Inside a bale gripper's head, two 8 mm side plates stand 94 mm apart. They are welded at the top only, and their lower edges need tying together. The levers between them go in from below, so the tie is fitted last and must come out again for service.

Its place is fixed by a 6.6 mm hole in each plate. From that axis, the plates' lower edge is 13 mm down. A lever comes to within 12 mm above it when the jaws open, and a valve sits 14 mm above. Side loads from a swinging bale reach about 400 N. No coating may flake off onto the goods below. Annual need: 30.

A round bar with a thread in each end does this with one M6 bolt through each plate, and it comes out from below once both bolts are removed. The load is small: 400 N is little for an M6 bolt.

Room sets the diameter. At 16 mm, the bar clears the opening lever by about 4 mm and stays 5 mm above the plates' lower edge. It still gives each plate a shoulder 4.2 mm wide round its bolt hole, which keeps the plates square to it.

I turn it from 304 stainless, which needs no coating, and face it to 94 mm, because this length sets the gap. The M6 threads are 14 mm deep, and the end edges are chamfered by 0.5 mm.

The model, in CadQuery:

```python
"""Cheek spacer. Ties the two side plates (cheeks) together near their lower edge.

It lies level in the head, but is drawn upright: its axis is z, and z = 0 is the inner face of one plate.
"""

import math
import cadquery as cq

G18, G14, G12, G34 = 9.73, 13.16, 20.96, 26.44  # ISO 228 pipe threads G1/8, G1/4, G1/2, G3/4
PITCH = {4: 0.7, 5: 0.8, 6: 1, 8: 1.25, 10: 1.5, 12: 1.75, 16: 2, 20: 2.5, G18: 0.907, G14: 1.337, G12: 1.814, G34: 1.814}
EDGE = 1  # lead-in chamfer
DEPTH = {6: 14, 8: 20, 12: 17, G18: 8, G14: 11}  # of blind threads
HEAD_W = 110
CHEEK_T = 8
SPACER_D = 16


def drilled(diameter, depth, point=140):
    """A blind hole with its drill point, down from z = 0."""
    tip = depth + diameter / 2 / math.tan(math.radians(point / 2))
    return (
        cq.Workplane("XZ")
        .polyline([(0, 0), (diameter / 2, 0), (diameter / 2, -depth), (0, -tip)])
        .close()
        .revolve(360, (0, 0, 0), (0, 1, 0))
    )


def tap_drill(thread, pitch=None):
    return round(thread - (pitch or PITCH[thread]), 1)


def tapped(thread, depth=None):
    """A blind tapped hole, down from z = 0; its drill runs three pitches deeper."""
    depth = depth or DEPTH[thread]
    thread_bore = cq.Workplane("XY").circle(thread / 2).extrude(-depth)
    return drilled(tap_drill(thread), depth + 3 * PITCH[thread]).union(thread_bore)


SPACER_L = HEAD_W - 2 * CHEEK_T

spacer = (
    cq.Workplane("XY")
    .circle(SPACER_D / 2)
    .extrude(SPACER_L)
    .edges("%CIRCLE")
    .chamfer(EDGE / 2)
    .cut(tapped(6).mirror("XY"))
    .cut(tapped(6).translate((0, 0, SPACER_L)))
)

result = spacer
```
